We need the plate that closes the rear end of a folded 3 mm steel foot tray and passes an actuator's thrust into it. The tray is 114 mm wide inside, with 3 mm inside bend radii, and its floor lies 76 mm below the ankle axis. The rear edges of its sides stand upright for 21 mm above that floor, then slope forward. Against the plate's rear face, 38 mm behind the axis, sits a steel lug 27 mm wide that reaches up to 53 mm below the axis. The lug's pin is 66 mm behind and 36 mm below the axis. At worst it is pushed with 750 N, rearwards and 50° down. The patient's heel rests against the front, over foam. Volume: 3,000 a year.

The pin stands well off the plate, so bending decides the thickness. About the floor joint the thrust has arms of 30.5 and 40 mm: 750 × (0.77 × 30.5 + 0.64 × 40) = 37 N m. Over the 108 mm of straight floor edge, 5 mm steel sees 82 MPa on average; 3 mm would see about 225, almost at yield. The 3 mm floor lacks that margin, so the sides must help.

Mild steel welds to tray and lug alike. The plate is a flat laser-cut blank that fills the tray's full 114 mm and is welded along the floor and both sides. Its lower corners have a 3 mm radius to sit in the tray's bends. The top is 21 mm above the floor at the sides and 25 mm across the middle, which leaves a 2 mm ledge above the lug for its weld. Large 60 mm blends keep that edge free of corners under the heel.

The part in build123d (millimetres):

```python
"""Heel wall. Welded into the tray's rear end, along its floor and both sides.

Drawn lying flat: x runs across the tray, y up from the ankle axis, z forward from the plate's rear face.
"""

from build123d import *

T = 3  # the tray's sheet
BEND_R = 3
TRAY_Y = 60
SOLE_Z = -79
HEEL_TOP = -53
HEEL_T = 5
TRAY_IN = TRAY_Y - T


def round_off(sketch, corners):
    """Fillets the vertex nearest to each (x, y, radius)."""
    for x, y, radius in corners:
        sketch = sketch.faces()[0].fillet_2d(radius, [sketch.vertices().sort_by_distance((x, y, 0))[0]])
    return sketch


def outline(*corners):
    """A polygon of (x, y) or (x, y, corner radius)."""
    points = [c[:2] for c in corners]
    if sum(a[0] * b[1] - a[1] * b[0] for a, b in zip(points, points[1:] + points[:1])) < 0:
        points.reverse()
    return round_off(Face(Wire.make_polygon(points)), [c for c in corners if len(c) > 2])


def flat(sketch, thickness):
    with BuildPart() as part:
        with BuildSketch():
            add(sketch)
        extrude(amount=thickness)
    return part.part


floor, crown = SOLE_Z + T, HEEL_TOP + 2

result = flat(outline((-TRAY_IN, floor, BEND_R), (TRAY_IN, floor, BEND_R), (TRAY_IN, HEEL_TOP - 2), (35, crown, 60), (-35, crown, 60), (-TRAY_IN, HEEL_TOP - 2)), HEEL_T)
```
